- The rear corner of an unmanned aircraft's left wing tip, behind the main tip piece.
- Datum: x outward from the wing's end rib, u aft from the leading edge, w up from the flat underside, in mm.
- It is glued to the end rib at x 0, where the wing is 32.7 high at u 300 and tapers to 2.6 at u 405.
- It is also glued to the main tip piece's flat rear face at u 300.
- The tip's outer edge is raked. It lies at x 89 at u 300 and comes in to x 50 at the trailing edge. The surface rounds down towards it.
- Air load is slight. It is the corner that gets bumped in doorways and vans.
- Sun, 0 to 40 °C, painted.
- One per aircraft, 60 a year.

The surface rounds off in two directions, which sheet cannot follow, and 60 a year does not pay for a mould. The corner is therefore sintered in PA12 nylon, tough enough for bumps.

The front part is hollow with 1.2 mm walls. Towards the raked edge the upper wall thickens to about 3 mm, and the wall at the edge itself is about 3.5 mm. The hollow ends at u 365. From there to the trailing edge the piece is solid, so the thin edge that meets door frames has no weak skin over a void. Left sharp, the outermost corner, where the raked edge meets the trailing edge, would run out to 0.5 mm thick and chip at a bump. It is therefore rounded in plan to a radius of 15 mm, which leaves it at least 1 mm thick.

Both glued faces are closed walls: one against the end rib, one against the main tip. They give the glue a full surface. Two 9 mm holes through the wall at the rib, at u 332 and 346, let the loose powder out of the hollow. The rib covers them when the piece is glued on, so nothing shows outside.

CAD program (CadQuery, mm):

```python
"""Left tip tail."""

import math
import cadquery as cq

PLY_3 = 3
PRINT_WALL = 1.2
HALF_SPAN = 1800
CHORD = 405
PANEL_END = 1597
WING_SECTION = ((CHORD, 0), 180, ((360, 100, 15), (9, 13, 109), (5, 45, 39), (18.5, 220, 20), (19, 620, 13), (129.1, 0, 0)))
TIP_X = PANEL_END + PLY_3
TIP_END_X = 1650  # the tip is raked: the trailing edge ends here
TIP_ROUND = (62, 42)  # width of the tip's rounding at the leading and trailing edge
TIP_SPLIT_U = 300  # the tip is printed in two
TIP_CORNER = 15  # radius in plan where the raked edge meets the trailing edge; a sharp corner would be 0.5 thick
AILERON_U = 318


def sin(degrees):
    return math.sin(math.radians(degrees))


def cos(degrees):
    return math.cos(math.radians(degrees))


def upper_rear(section, inset=0.0):
    """The ends of the section's last straight, its upper side toward the trailing edge, inset toward its inside."""
    (u, w), heading, runs = section
    inward = lambda h: cq.Vector(sin(h), -cos(h))
    here = cq.Vector(u, w)
    for straight, radius, turn in runs:
        start = here
        centre = here + cq.Vector(cos(heading), sin(heading)) * straight + inward(heading) * radius
        heading -= turn
        here = centre - inward(heading) * radius
    return start + inward(heading) * inset, here + inward(heading) * inset


def height(section, u, inset=0.0):
    """w of the upper side at u, behind the section's last arc."""
    a, b = upper_rear(section, inset)
    return a.y + (b.y - a.y) * (u - a.x) / (b.x - a.x)


EDGE_HALF = 1.3  # half the thickness of a trailing edge


def tip_body(u0, u1, inset=0.0):
    """From x = 0 outward, between u0 and u1: wing sections on planes that swing round to the raked edge, and thin down toward it."""
    reach = (HALF_SPAN - TIP_X, TIP_END_X - TIP_X)
    top_u = min(u1, upper_rear(WING_SECTION, inset)[1].x)
    outline = [
        (u0, inset),
        (min(u1, CHORD), inset),
        (top_u, height(WING_SECTION, top_u, inset)),
        (u0, height(WING_SECTION, u0, inset)),
    ]
    nose_w, edge_w = 17, EDGE_HALF
    stations = [(inset, inset, 1)]
    stations += [(*(r - b + (b - inset) * sin(a) / sin(78) for r, b in zip(reach, TIP_ROUND)), cos(a)) for a in (0, 14, 28, 42, 56, 67, 78)[:6 if inset else 7]]
    sections = []
    for front, back, k in stations:
        thin = k - (1 - k) * 2 * inset / (height(WING_SECTION, min(u1, CHORD - 40)) - 2 * inset)  # so that the wall is nowhere thinner than the inset
        points = [
            cq.Vector(
                front + (back - front) * u / CHORD,
                u,
                thin * w + (1 - thin) * inset + (1 - k) * (nose_w + (edge_w - nose_w) * u / CHORD),
            )
            for u, w in outline
        ]
        sections.append(cq.Wire.makePolygon(points, close=True))
    root = cq.Workplane(obj=cq.Solid.makeLoft(sections[:2], True))
    return root.union(cq.Workplane(obj=cq.Solid.makeLoft(sections[1:])))


def tip_piece(u0, u1):
    return tip_body(u0, u1).cut(tip_body(u0 + PRINT_WALL, min(u1 - PRINT_WALL, CHORD - 40), PRINT_WALL))


bores = (
    cq.Workplane("YZ", origin=(-1, 0, 0))
    .pushPoints([(AILERON_U + 14, 9), (AILERON_U + 28, 9)])
    .circle(9 / 2)
    .extrude(6)
)

# its sides lie 0.05 clear of the tip's edges, so that only the rounded corner cuts
plan = (
    cq.Workplane("XY", origin=(0, 0, -10))
    .polyline([(-50, 0), (HALF_SPAN - TIP_X + 0.05, 0), (TIP_END_X - TIP_X + 0.05, CHORD + 0.05), (-50, CHORD + 0.05)])
    .close()
    .extrude(60)
    .edges("|Z")
    .fillet(TIP_CORNER)
)

result = tip_piece(TIP_SPLIT_U, CHORD + 10).cut(bores).intersect(plan)
```
